A motor's connection box is screwed to the underside of the motor frame. The joint between them must keep dust and water jets out (IP65).
- Frame: a flat machined or extruded face, larger than the box.
- Box foot: 70 x 72 mm with 6 mm corners, round a pocket of 58 x 42 mm with 8.5 mm corners. The 58 mm lie along the 70 mm side.
- Four M5 screws at ±10 mm along the 70 mm side and ±29 mm along the other, from the middle.
- In the pocket a cable bush with a 35 mm flange sits 11 mm off the middle, along the 70 mm side. It must stay free.
- The frame gets hot, to about 100 °C.
- 300 a year.

Both faces are flat and rigid and four screws press them together, so a thin flat gasket seals the joint without a groove in either part. I use gasket card 0.5 mm thick. Thin sheet settles little, and the M5 screws keep their tension through heating and cooling.

The outline follows the box foot and the window follows its pocket, so no edge sticks out or hangs over the cable bush. The bush's flange reaches to 28.5 mm from the middle and the window to 29 mm, which leaves 0.5 mm.

The screw holes are 5.5 mm. About 5 mm of card remains between each hole and the window, and 4 mm to the outer edge, so water that creeps along a screw still meets a sealed strip. At the other two sides the strip is 6 mm wide. It is laser-cut, since 300 a year don't pay for a punching die.

The model, in CadQuery:

```python
"""Box gasket."""

import cadquery as cq

GASKET = 0.5
CLEARANCE = {3: 3.4, 4: 4.5, 5: 5.5, 6: 6.6, 8: 9, 10: 11, 12: 13.5, 20: 22}
BOX_L = 70
BOX_W = 72
BOX_CORNER = 6
BOX_POCKET = (58, 42)
BOX_POCKET_R = 8.5
BOX_SCREWS = [(x * 10, y * 29) for x in (1, -1) for y in (1, -1)]

window = (
    cq.Workplane("XY")
    .box(*BOX_POCKET, GASKET, centered=(True, True, False))
    .edges("|Z")
    .fillet(BOX_POCKET_R)
)

gasket = (
    cq.Workplane("XY")
    .box(BOX_L, BOX_W, GASKET, centered=(True, True, False))
    .edges("|Z")
    .fillet(BOX_CORNER)
    .faces(">Z")
    .workplane(origin=(0, 0, 0))
    .pushPoints(BOX_SCREWS)
    .hole(CLEARANCE[5])
    .cut(window)
)

result = gasket
```
